Each driven wheel of a 175 kg cleaning robot needs a shaft from its reducer to its hub, 300 a year, close to a wet floor. Along the shaft, from the outer face of the chassis plate and positive outward, the reducer's 20 mm keyed bore (6 mm key) spans -35 to -8.5, two 25 × 47 × 12 bearings sit at -4 to 8 and 16 to 28 with a spacer between their inner rings, a seal sleeve follows to 38, and the hub's 24 mm bore with its 8 × 7 × 21 key runs from 38 to 60; all from -4 outward must be clamped as one stack from outside. The wheel presses with 860 N at 37.5 and takes side pushes of 260 N at its 80 mm radius, and the drive turns it with 21.5 N m, 45 at peak.

The stack settles the shape: a stepped shaft with one collar, turned from 303 stainless because it works beside a wet floor. The collar, 30 across, ends at -4 and is the stop for the inner rings. An M10 thread, 18 deep, in the outer end takes the clamping screw.

The 25 mm seat ends at 37 and the shaft at 59, each 1 short of the part around it. So the screw squeezes rings, sleeve and hub, and never bottoms on the shaft.

Bending is small: 860 × 15.5 + 260 × 80 gives 34 N m at the outer bearing, or 22 MPa on 25 mm. Torque decides the reducer's end. There the keyway leaves 16.5 mm, and 45 N m gives about 51 MPa of shear. The reducer's keyway is closed, and the hub's runs out at the end, so the hub slides on over its key.

The part in build123d (millimetres):

```python
"""Axle."""

from build123d import *

PITCH = {3: 0.5, 4: 0.7, 5: 0.8, 6: 1, 8: 1.25, 10: 1.5, 12: 1.75}
UP = (0, 0, 1)
LEFT = (1, 0, 0)


def seat(point, normal=UP, x_dir=None):
    """The place of a screw or fitting: z points out of the work."""
    normal = Vector(normal).normalized()
    if x_dir:
        x_dir = Vector(x_dir) - normal * Vector(x_dir).dot(normal)
    return Plane(Vector(point), x_dir=x_dir, z_dir=normal).location


def bore(places, d, depth=12):
    with Locations(*places):
        Hole(d / 2, depth)


def tap(places, d, depth):
    """Blind threads, drilled three pitches deeper."""
    bore(places, d, depth)
    bore(places, round(d - PITCH[d], 1), depth + 3 * PITCH[d])


def turned(profile, edge=0.5):
    """Revolves a profile of (radius, z) about z, with its outer corners chamfered."""
    with BuildSketch(Plane.XZ) as section:
        Polygon(*profile, align=None)
        face = section.faces()[0]
        corners = [v for v in section.vertices() if v.X > 0 and sum(face.is_inside((v.X + a, v.Y + b, 0)) for a in (-0.05, 0.05) for b in (-0.05, 0.05)) == 1]
        if edge:
            chamfer(corners, edge)
    revolve(section.sketch, Axis.Z)


def steps(start, *lengths):
    """The side of a stepped shaft or bore from z = start: a (diameter, end) for each step."""
    points = []
    for d, end in lengths:
        points += [(d / 2, start), (d / 2, end)]
        start = end
    return points


def solid_of(side):
    return [(0, side[0][1]), *side, (0, side[-1][1])]


WHEEL_BEARINGS = (-4, 16)
HUB_Z = 38
AXLE_END = 60
HUB_BORE = 24
WHEEL_THREAD = (10, 18)
INNER_KEY, HUB_KEY = (6, 6, 22), (8, 7, 21)  # DIN 6885 A and B: 45 N m press the hub's keyway with 60 MPa
INNER_KEY_AT, HUB_KEY_AT = seat((6.5, 0, -21), LEFT, UP), seat((8, 0, AXLE_END - 1 - HUB_KEY[2] / 2), LEFT, UP)


def axle_keyways():
    """The floors of the closed keyway for the reducer, and of the open one for the hub."""
    with BuildSketch(Plane(INNER_KEY_AT)) as inner:
        SlotOverall(INNER_KEY[2], INNER_KEY[0])
    with BuildSketch(Plane(HUB_KEY_AT)) as outer:
        SlotCenterToCenter(HUB_KEY[2], HUB_KEY[0])
    return inner.sketch, outer.sketch


with BuildPart() as axle:
    turned(solid_of(steps(-34, (19.96, -8), (30, WHEEL_BEARINGS[0]), (25, HUB_Z - 1), (HUB_BORE - 0.03, AXLE_END - 1))))
    for floor in axle_keyways():
        extrude(floor, amount=5, mode=Mode.SUBTRACT)
    tap([seat((0, 0, AXLE_END - 1))], *WHEEL_THREAD)

result = axle.part
```
